This is the piece on a robot's lid that the latch catches and holds down, 400 a year. It sits under the lid on two M4 screws 24 mm apart; from their midpoint the latch's bolt, 10 mm wide, crosses 37 mm outboard, coming from the front until its tip is 2 mm ahead of the midpoint, with its underside 0.3 mm above the lid's, while the latch's case begins 9 mm ahead. A foam seal ends 12 mm inboard and a fixed ledge lies 3.5 mm under the lid; at every closing the piece runs down the bolt's bevel, rain gets there, and a hand pulling at the locked lid, with seal and lifting plunger, makes 190 N at the bolt.

Only 3.5 mm lie between lid and ledge, so this has to be a flat plate, 3 mm thick, with countersunk screws. It rubs on the bolt in the wet, where a coating would soon be gone; stainless 304 needs none. Laser cutting gives the outline, and the two holes are drilled and countersunk.

A tongue reaches 44 mm outboard, right across under the bolt. It ends 7 mm ahead of the midpoint, so the bolt overlaps it by 5 mm and the latch's case stays 2 mm away. Its rear flank slants, so it widens from 17 mm at the tip to 39 mm at the root, which offers 58.5 mm³: 190 N × 21 mm gives 68 MPa there. Across the screw holes, where the countersinks leave 46 mm, 190 N × 37 mm gives 102 MPa, against a yield a little over 200.

The pull tips the plate about its inboard edge. That edge lies 9 mm behind the screws, as far as the seal allows with 3 mm to spare, which keeps the screws at about 490 N each. The body is 64 mm wide, so the edge presses on a long line of the lid. All corners are rounded by 3 mm.

The part in build123d (millimetres):

```python
"""Striker. Its tongue reaches outboard (-y), beside the latch's case and under its bolt; x points ahead, and the lid's underside is z = 0."""

from build123d import *

CLEAR = {3: 3.4, 4: 4.5, 5: 5.5, 6: 6.6}  # clearance holes, ISO 273 medium
SINK_D = 9  # countersink for ISO 10642 M4
LEAF_SCREW_PITCH = 24
LEAF_T = 3
STRIKER_W, STRIKER_Y, STRIKER_TONGUE = 64, (9, -16, -44), (-10, 7)  # from its screws
FLIP = Rot(180, 0, 0)


def ears(spots, pitch, upright=False):
    return [(x, y + side * pitch / 2) if upright else (x + side * pitch / 2, y) for x, y in spots for side in (1, -1)]


def leaf_holes(x, y, top):
    """Where the two countersunk screws of a fitting under the lid go in, from below."""
    return [Pos(*spot, top - LEAF_T) * FLIP for spot in ears([(x, y)], LEAF_SCREW_PITCH)]


half, root = STRIKER_W / 2, STRIKER_Y[1]
tongue = [(STRIKER_TONGUE[1], root), (STRIKER_TONGUE[1], STRIKER_Y[2]), (STRIKER_TONGUE[0], STRIKER_Y[2])]
with BuildPart() as striker:
    with BuildSketch() as outline:
        Polygon((half, STRIKER_Y[0]), (-half, STRIKER_Y[0]), (-half, root), *tongue[::-1], (half, root), align=None)
        fillet(outline.vertices(), 3)
    extrude(amount=-LEAF_T)
    with Locations(*leaf_holes(0, 0, 0)):
        CounterSinkHole(CLEAR[4] / 2, SINK_D / 2, LEAF_T, 90)

result = striker.part
```
